The cables of a travelling machine run in a steel drag chain. This part holds one side of the chain's moving end to the chassis.

- Datum: midway between two M8 threads in the chain's end link, which lie 18 mm above and below it.
- The chassis beam's flat underside is 208 mm above the datum. The beam is 152.4 mm wide, and its middle lies 20 mm forward of the datum.
- The chain's outer side face is vertical and parallel to the travel.
- Chain and cables weigh about 70 kg; allow 350 N along the track on each side.
- The chain must come off without cutting.

Eight a year, in a dusty hall.

A flat strap in the plane of the chain's side does the whole job, so the part is laser-cut from 6.35 mm S235 and needs no bend. Two 9 mm holes, 36 mm apart, take M8 screws into the end link; the chain comes off with them. The top edge is welded under the beam.

The lower end is 50 mm wide. From 60 mm above the datum it widens to 100 mm at the beam, because the pull along the track bends it most there. At the start of the taper, 350 N × 60 mm on a 50 × 6.35 section gives about 8 MPa. The top is centred 20 mm forward, in line with the beam's middle, so the whole weld lies on the flat underside.

The part in FreeCAD (millimetres):

```python
"""Chain hanger."""

import math
import FreeCAD as App
import Part
from FreeCAD import Vector

INCH = 25.4
T6 = 6.35
T13 = 12.7
CLEAR = {4: 4.5, 5: 5.5, 6: 6.6, 8: 9, 10: 11, 12: 13.5, 16: 17.5, 20: 22, 24: 25}
SIDES = (-1, 1)
TROUGH = (14 * INCH, 3 * INCH, 0.25 * INCH)
DECK = 950
JOIST_BOX = (4 * INCH, 4 * INCH, 0.5 * INCH)
JOIST_Z = DECK - T6 - JOIST_BOX[1]
CHASSIS_TOP = JOIST_Z - T13
ARM_BOX = (6 * INCH, 6 * INCH, 0.5 * INCH)
TRANSOM_Y = 1800
CHAIN_PITCH, CHAIN_LINK, CHAIN_LINKS, CHAIN_BEND, CHAIN_Y = 175, (300, 70), 23, 45, -900
CHAIN_Z = TROUGH[2] + CHAIN_LINK[1] / 2 + 5
CHAIN_ANGLES = [180 - CHAIN_BEND * min(max(k - 1, 0), 180 // CHAIN_BEND) for k in range(CHAIN_LINKS)]
CHAIN_POINTS = [(CHAIN_Y + sum(CHAIN_PITCH * math.cos(math.radians(a)) for a in CHAIN_ANGLES[:k]),
                 CHAIN_Z + sum(CHAIN_PITCH * math.sin(math.radians(a)) for a in CHAIN_ANGLES[:k])) for k in range(CHAIN_LINKS)]
CHAIN_BOLT_AT = 55
HANGER_REACH = TRANSOM_Y - CHAIN_POINTS[-1][0] - CHAIN_BOLT_AT


def holes(shape, d, points):
    for x, y in points:
        shape = shape.cut(Part.makeCylinder(d / 2, 2 * T6, Vector(x, y, -T6)))
    return shape


def outline(thickness, *corners):
    """A plate of that outline, about the XY plane."""
    points = [Vector(x, y, -thickness / 2) for x, y in corners]
    face = Part.Face(Part.makePolygon(points + points[:1]))
    return face.extrude(Vector(0, 0, thickness))


drop = CHASSIS_TOP - ARM_BOX[1] - CHAIN_POINTS[-1][1]
part = outline(T6, (-25, -30), (25, -30), (25, 60), (HANGER_REACH + 50, drop), (HANGER_REACH - 50, drop), (-25, 60))
part = holes(part, CLEAR[8], [(0, side * 18) for side in SIDES])

result = part
Part.show(result)
```
